- Two equal pieces flank the pulley that drives a printer's bed. One carries the motor; the pulley's 16 mm hub passes through the other.
- Datum: the motor's axis, which lies level across the printer.
- Motor: NEMA 17, 42.3 mm square, M3 on a 31 mm square, pilot 22 mm, 0.32 kg.
- Rear plate: 3 mm, inner face 27 mm behind. Upright slots for 7 mm tabs at 21 mm centres, M3 hole between, the set's middle 5.5 mm below the axis.
- The hub's set screws must be reached from the front with a straight key.
- The belt pulls forwards with up to 75 N, 6 mm beside the piece's middle.
- Room: 30 mm below, 25 mm above, 23 mm ahead.
- 600 a year, with no budget for tools.

The load is small and the interfaces are all in one plane: a laser-cut 3 mm S235 plate, tumbled and powder coated, does it without tools.

The motor sits in a 22.4 mm hole with four M3 holes. A 5 mm slot runs from that hole to the front edge, so a straight key reaches the hub's set screws. The nose is 19.5 mm ahead of the axis and leaves 3.5 mm to whatever moves there.

The rear edge is 38 mm high and centred on the joint, not on the motor, so the plate steps down by 5.5 mm at the back.

The nut needs care. It is wider than the plate and would foul the motor, whose side is only 5.85 mm from the rear edge. A lock nut seated 3 mm in would reach 7 mm. The pocket is therefore 2.8 mm deep for a plain 2.4 mm nut, which ends at 5.4 mm and is secured with thread glue.

The model, in build123d:

```python
"""Y motor plate. About the Y motor's axis, laid flat: x points to the printer's rear, y to its top. A plain nut holds it: a lock nut would meet the motor."""

from functools import cache
from build123d import *

T = 3  # plate thickness
TAB_W = 7
TAB_PITCH = 21
TAB_LEAD_IN = 0.5
M3_HOLE = 3.4
NUT_SEAT = 3  # from the edge to the face that the nut bears on
NUT_POCKET_W = 5.9
LOCK_NUT_POCKET, PLAIN_NUT_POCKET = 4.4, 2.8
SCREW_SLOT = 10  # room for the screw's tip
REAR_Y = 130
BASE_Z = 25  # height of the joint's middle over the table
MOTOR_HOLES = 31
PILOT_HOLE = 22.4
Y_MOTOR_Y, Y_MOTOR_Z = 103, 30.5
MOTOR_PLATE_HALF, MOTOR_PLATE_NOSE, MOTOR_PLATE_TOE = 19, 19.5, 5.5
KEY_SLOT_W = 5  # the hexagon key's way to the pulley's set screws


def edge_at(x, y, facing):
    """A joint on a plate's edge; its tabs point to the side named."""
    return Location((x, y), {"up": 0, "left": 90, "down": 180, "right": 270}[facing])


MOTOR_PLATE_JOINT = edge_at(REAR_Y - Y_MOTOR_Y, BASE_Z - Y_MOTOR_Z, "right")


def outline(*corners):
    """A polygon through corners (x, y), rounded at those given as (x, y, radius)."""
    with BuildSketch() as shape:
        with BuildLine():
            Polyline(*[c[:2] for c in corners], close=True)
        make_face()
        for x, y, radius in (c for c in corners if len(c) == 3):
            fillet(shape.vertices().sort_by_distance((x, y, 0))[0], radius)
    return shape.sketch


@cache
def tabs():
    with BuildSketch() as pair:
        with GridLocations(TAB_PITCH, 0, 2, 1):
            Rectangle(TAB_W, T, align=(Align.CENTER, Align.MIN))
        chamfer(pair.vertices().group_by(Axis.Y)[-1], TAB_LEAD_IN)
    return pair.sketch


@cache
def nut_slot(pocket=LOCK_NUT_POCKET, seat=NUT_SEAT):
    """The cross-shaped slot for an M3 screw and its nut, 5.5 across flats."""
    with BuildSketch() as cross:
        Rectangle(M3_HOLE, SCREW_SLOT, align=(Align.CENTER, Align.MAX))
        with Locations((0, -seat)):
            Rectangle(NUT_POCKET_W, pocket, align=(Align.CENTER, Align.MAX))
    return cross.sketch


@cache
def motor_seat():
    """NEMA 17 face: pilot and four M3 holes."""
    with BuildSketch() as seat:
        Circle(PILOT_HOLE / 2)
        with GridLocations(MOTOR_HOLES, MOTOR_HOLES, 2, 2):
            Circle(M3_HOLE / 2)
    return seat.sketch


back, half, toe = REAR_Y - Y_MOTOR_Y, MOTOR_PLATE_HALF, MOTOR_PLATE_TOE
with BuildPart() as plate:
    with BuildSketch():
        add(outline((-MOTOR_PLATE_NOSE, half, 2), (-MOTOR_PLATE_NOSE, -half, 2), (back - 2 * toe + 2, -half, 2), (back - toe + 2, -half - toe, 2),
                    (back, -half - toe), (back, half - toe), (back - toe, half, 2)))
        with Locations(MOTOR_PLATE_JOINT):
            add(tabs())
            add(nut_slot(PLAIN_NUT_POCKET), mode=Mode.SUBTRACT)
        add(motor_seat(), mode=Mode.SUBTRACT)
        Rectangle(MOTOR_PLATE_NOSE, KEY_SLOT_W, align=(Align.MAX, Align.CENTER), mode=Mode.SUBTRACT)
    extrude(amount=T)

result = plate.part
```
